The operator of a taping machine sets the tape width with a hand wheel at the machine's right end. One turn moves the track 1.75 mm, and the full range is 64 mm. It should therefore crank quickly, yet allow a setting to 0.1 mm by hand.

The wheel sits on a 9.95 mm shaft that stands 17 mm out of a bearing block. From 2 mm outside the block to its end, the shaft has a flat 4.5 mm from the axis. The wheel must not rub on the block.

A thumb screw in the block's side locks the shaft. Its 20 mm head lies 28.5 to 32.5 mm from the axis and reaches 2 mm past the block's end face. Fingers must get at it.

For cranking we buy a revolving handle, 16 mm in diameter and 40 mm long, with an M6 stud of 12 mm. The gearbox behind takes 3 N m. Plan for 200 wheels a year, used indoors with bare hands.

Going from one end of the range to the other takes 64 / 1.75 = 37 turns, so the wheel needs its handle. The last tenth is set at the rim. With a diameter of 70 mm, 0.1 mm of track is 220 × 0.1 / 1.75 = 12.6 mm of rim travel, which is easy to feel. Eight flutes, 3 mm deep, give grip. Without a chamfer, the disc's back edge and the flutes' edges are sharp, and bare fingers close round them. They have one of 0.5 mm, and of 1 mm at the front face.

I turn the wheel from 6061 and mill the flutes. A 25 mm cutter then runs 1.7 mm deep along each flute and bevels its mouth. The disc is 14 mm thick, so the handle's 12 mm stud finds thread over its whole length. The handle stands 24 mm from the axis, and its grip stays within the rim. A push of 50 N there gives 1.2 N m, well under the gearbox's 3 N m.

A neck 25 mm in diameter and 14 mm long holds the disc away from the block. With the 1 mm gap behind it, 13 mm stays free beside the thumb screw's head. The neck also takes an M4 set screw, which bears on the shaft's flat. The bore is blind and 18 mm deep, 2 mm more than the shaft needs.

The model, in OpenSCAD:

```openscad
// Width knob. z = 0 is the neck's end, 1 mm outside the bearing block, and z runs outward.

$fn = 96;

SET_Z = 6;
JOURNAL_D = 10;
KNOB_D = 70;
KNOB_H = 14;
KNOB_NECK_D = 25;
KNOB_NECK_L = 14;
KNOB_BORE_L = 18;
HANDLE_R = 24;
EDGE = 1;
BACK_EDGE = 0.5;
MOUTH_CUT = [25, 1.7];  // the cutter's diameter and its depth in the rim
eps = 0.01;

KNOB_TOP = KNOB_NECK_L + KNOB_H;


// The neck and the head, with both ends and the head's back edge chamfered.
module body() {
    rotate_extrude()
        polygon([
            [0, 0],
            [KNOB_NECK_D / 2 - EDGE, 0],
            [KNOB_NECK_D / 2, EDGE],
            [KNOB_NECK_D / 2, KNOB_NECK_L],
            [KNOB_D / 2 - BACK_EDGE, KNOB_NECK_L],
            [KNOB_D / 2, KNOB_NECK_L + BACK_EDGE],
            [KNOB_D / 2, KNOB_TOP - EDGE],
            [KNOB_D / 2 - EDGE, KNOB_TOP],
            [0, KNOB_TOP]
        ]);
}

// Grip flutes round a knob. Their two ends are chamfered by edges, and a wider, shallower cut bevels their mouths.
module flutes(d, count, cutter, span, edges, mouth) {
    low = span[0] - eps;
    high = span[1] + eps;
    for (k = [0 : count - 1])
        rotate([0, 0, (180 + 360 * k) / count]) {
            translate([d / 2 + cutter / 4, 0, 0])
                rotate_extrude()
                    polygon([
                        [0, low],
                        [cutter / 2 + edges[0] + eps, low],
                        [cutter / 2, span[0] + edges[0]],
                        [cutter / 2, span[1] - edges[1]],
                        [cutter / 2 + edges[1] + eps, high],
                        [0, high]
                    ]);
            translate([d / 2 + mouth[0] / 2 - mouth[1], 0, low])
                cylinder(d = mouth[0], h = high - low);
        }
}


difference() {
    body();

    translate([0, 0, -eps])
        cylinder(d = JOURNAL_D, h = KNOB_BORE_L + eps);

    flutes(KNOB_D, 8, 12, [KNOB_NECK_L, KNOB_TOP], [BACK_EDGE, EDGE], MOUTH_CUT);

    // tapped M4
    translate([0, 0, SET_Z])
        rotate([0, 90, 0])
            cylinder(d = 4, h = KNOB_NECK_D / 2 + eps);

    // tapped M6
    rotate([0, 0, 45])
        translate([HANDLE_R, 0, KNOB_NECK_L - eps])
            cylinder(d = 6, h = KNOB_H + 2 * eps);
}
```
